A ball screw pushes the vehicle's carriage forward. This bracket passes the nut's thrust up to the carriage. Datum: the screw's axis, at the seat of the nut's flange.

- Nut: body 50 across, reaching 76 from the seat into the bracket. Flange 80 across with flats 62 apart, top and bottom. Six M8 screws on a 65 circle, at 45°, 90° and 135° either side of the top. They reach 16 past the seat.
- Carriage: a flat thrust plate 62 above the axis. Four M10 screws come down through it, 80 apart across and 28 apart along the axis, centred 30 from the seat. They reach 16 below it.
- The cradle's plate lies 48 below the axis.

Thrust is 8.4 kN, with peaks of 12 kN both ways. Indoors, oily. One per vehicle, 20 a year.

The nut must sit square to the screw and at the right height, so I mill the bracket from one block of C45 instead of welding it. It is 110 mm wide, 98 mm high and 60 mm long.

A peak of 12 kN at 62 mm tips the block with 744 N·m. It pivots on its end edge, 44 mm from the far pair of screws, so each of those takes at most 744/0.044/2 = 8.5 kN. An M10 screw of grade 10.9 is tightened to several times that.

The 50 mm bore goes right through and guides the nut's body. A 1 mm chamfer at the seat leads it in. Between the bore and the M10 holes, more than 25 mm of steel remains. Threads are 19 mm deep. Below the axis the block ends at 36 mm, which covers the flange's flat and stays 12 mm clear of the cradle.

The part in CadQuery (millimetres):

```python
"""Advance nut bracket. Along z from the nut's flange; +x points up to the thrust plate."""

import math
import cadquery as cq


def grid(us, vs):
    return [(u, v) for u in us for v in vs]


def both(size, about=0):
    return (about - size, about + size)


def row(first, pitch, count):
    return [first + pitch * i for i in range(count)]


def circle(diameter, angles, about=(0, 0)):
    return [(about[0] + diameter / 2 * math.cos(math.radians(a)), about[1] + diameter / 2 * math.sin(math.radians(a))) for a in angles]


PITCH = {3: 0.5, 4: 0.7, 5: 0.8, 6: 1, 8: 1.25, 10: 1.5, 12: 1.75, 16: 2, 20: 2.5}
LEAD_IN = 1
SIX_HOLES = (*row(45, 45, 3), *row(225, 45, 3))
ADVANCE_NUT = {"body": 50, "circle": 65, "angles": SIX_HOLES}  # DIN 69051-5, form B
BK25_AXIS = 48
CRADLE_Z = (317, 332)
ADVANCE_Z = CRADLE_Z[1] + BK25_AXIS
BOX_Z = (467, 1040)
DRIVER = (110, 60)
DRIVER_SCREWS = grid(both(40), both(14))
THRUST_PLATE = (200, 25)  # the carriage's plate above the bracket: its length along the screw, and its thickness


def shifted(points, centres):
    return [(a + u, b + v) for a, b in centres for u, v in points]


def tapped(body, face, m, depth, points):
    """Blind threads from a face, over a core hole three pitches deeper with its drill point."""
    core, deep = m - PITCH[m], depth + 3 * PITCH[m]
    drill = (
        cq.Workplane("XZ")
        .polyline([
            (0, 0),
            (m / 2, 0),
            (m / 2, -depth),
            (core / 2, -depth),
            (core / 2, -deep),
            (0, -deep - 0.3 * core),
        ])
        .close()
        .revolve(360, (0, 0), (0, 1))
        .val()
    )
    return body.copyWorkplane(face).pushPoints(points).cutEach(lambda loc: drill.moved(loc), True)


def nut_screws(nut):
    return circle(nut["circle"], nut["angles"])


DRIVER_TAP = 19

wide, long = DRIVER
top = BOX_Z[0] - THRUST_PLATE[1] - ADVANCE_Z

part = (
    cq.Workplane("XY")
    .moveTo((top - 36) / 2, 0)
    .rect(top + 36, wide)
    .extrude(-long)
    .faces(">Z")
    .workplane(origin=(0, 0, 0))
    .hole(ADVANCE_NUT["body"])
    .faces(">Z")
    .edges("%CIRCLE")
    .chamfer(LEAD_IN)
)
part = tapped(part, cq.Workplane("XY"), 8, DRIVER_TAP, nut_screws(ADVANCE_NUT))
part = tapped(part, cq.Workplane("YZ", origin=(top, 0, 0)), 10, DRIVER_TAP, shifted(DRIVER_SCREWS, [(0, -long / 2)]))

result = part
```
